The robot stands up on a foot at the lower end of a hollow stainless rod. That end is 17.9 mm outside, with a 15 mm bore 26 mm deep; above that the bore narrows to 14.5 mm and is open to the lift cylinder. Your part closes the end.

A 5 mm grooved pin goes across foot, rod and plug, 6.5 mm above the rod's lower end, and passes the turning torque, at most 16 N m. The water inside the rod reaches 0.55 MPa and must not leak past. Sea water outside. The plug is never taken out again.

Without a plug the pin would bear only on two walls 1.45 mm thick: 16 N m is about 970 N on each, or 134 MPa. With the end filled by solid steel, the pressure at the edge falls to 6 x 16,000 / (5 x 17.9²) = 60 MPa. So the plug has to be as hard as the rod, and I turn it from the same 316.

It is 14.9 mm across, which leaves a thin, even gap for epoxy, and its edges are chamfered by 0.5 mm so that it enters without scraping the glue off. At 24 mm long it stays 2 mm short of the bore's step.

The 5 mm cross hole sits 6.5 mm from the end. Above it remain 15 mm of bonded length, which keep the rod's water from the pin. The pressure pushes with only 97 N, about 0.14 MPa on that length of bond.

The part in FreeCAD (millimetres):

```python
"""Rod plug."""

import FreeCAD as App
import Part
from FreeCAD import Vector

foot_z = 33
foot_t = 20
foot_web = 6
foot_pin_d = 5
hub_z = 4
plug_d = 14.9
plug_length = 24
X = Vector(1, 0, 0)


def turn(section):
    """Revolves a half section of (radius, z) corners."""
    points = [Vector(0, r, z) for r, z in section]
    face = Part.Face(Part.makePolygon(points + points[:1]))
    return face.revolve(Vector(0, 0, 0), Vector(0, 0, 1), 360)


def bar_section(d, length, edge=0.5):
    return [(0, 0), (d / 2 - edge, 0), (d / 2, edge), (d / 2, length - edge), (d / 2 - edge, length), (0, length)]


foot_ceiling = foot_t - foot_web
foot_pin_z = foot_z + foot_ceiling - foot_pin_d / 2 - 1  # the pin is grooved from end to end, and grips hub, rod and plug
rod_z = foot_z + hub_z
rod_plug_section = bar_section(plug_d, plug_length)  # bonded in with epoxy, so that the rod's end is solid steel
rod_plug_bore = Part.makeCylinder(foot_pin_d / 2, plug_d + 2, Vector(plug_d / 2 + 1, 0, foot_pin_z - rod_z), -X)

piece = turn(rod_plug_section).cut(rod_plug_bore)

result = piece
Part.show(result)
```
